We need stops for the hinged backrest of an outdoor lounger, on the inner faces of its side rails. There are two places on each side, so 6,000 a year. Measure from the side rail's head end and lower edge; the rail is 75 mm high and 25 mm thick. The backrest's own rail, 25 mm thick, runs 3 mm inboard of it and hinges at 752 mm, 43 mm up.

1. Flat: the back rail's underside must rest 27 mm up, around 250 mm from the head end, under 590 N.
2. Raised to 70°: the underside of its short tail, 16 mm from the hinge axis, must meet a stop on its head side. Someone pushing the top forward makes that roughly 1,000 N.

Nothing may hang below the side rail or show on its outer face.

Both jobs fit one piece: a 25 × 25 mm teak block whose top takes the flat backrest and whose end takes the tail. The ends are sawn 20° off square, so the tail at 70° meets a whole face instead of an edge. Both ends are alike, so the same block fits left and right.

The block is 90 mm long at mid-height and 81 mm on top. It overlaps the back rail by some 18 mm after the rounded edges, so 590 N presses with 0.4 MPa.

Glue and two 45 mm screws hold it. The glued face is about 21 × 90 mm, and 1,000 N along it is 0.5 MPa. The screws sit 30 mm apart, countersunk on the inner side, and end 5 mm short of the rail's outer face. Sawing and one drilling jig make it.

The part in CadQuery (millimetres):

```python
"""Stop block, drawn about its own middle as it sits on the left side rail: x toward the foot end, z up.

From the rail's head end and lower edge, the middle lies at 250 and 14.5 mm for the flat stop, 701 and 12.5 mm for the tail's.
On the right rail the block is turned half round about z.
"""

import math
import cadquery as cq

LEFT = 1  # the sitter's left side, as the sign of y
EDGE = 2  # radius on the long edges of planed strip
STOP_ANGLE = 70  # the backrest's angle above flat when its rails' tails meet the blocks
BLOCK_L, BLOCK_T, BLOCK_SCREW_XS = 90, 25, (-15, 15)
BLOCK_BEVEL = 90 - STOP_ANGLE
SCREW_HEAD_D = 8
SCREW_HOLE_D = 4.5


def inner_face(side, y):
    """A face that looks at the lounger's middle, y from the piece's origin."""
    return cq.Workplane("XZ").workplane(offset=side * y)


def bevel_end(x, angle):
    """A saw cut across a strip along x that leaves its lower edge the longer one."""
    run = math.copysign(BLOCK_T / 2 * math.tan(math.radians(angle)), x)
    return [(x + run, -BLOCK_T / 2), (x - run, BLOCK_T / 2)]


block = (
    cq.Workplane("XZ")
    .polyline(bevel_end(-BLOCK_L / 2, BLOCK_BEVEL) + bevel_end(BLOCK_L / 2, BLOCK_BEVEL)[::-1])
    .close()
    .extrude(BLOCK_T / 2, both=True)
    .edges("|X")
    .fillet(EDGE)
)
block = (
    block.copyWorkplane(inner_face(LEFT, BLOCK_T / 2))
    .pushPoints([(x, 0) for x in BLOCK_SCREW_XS])
    .cskHole(SCREW_HOLE_D, SCREW_HEAD_D, 90)
)

result = block
```
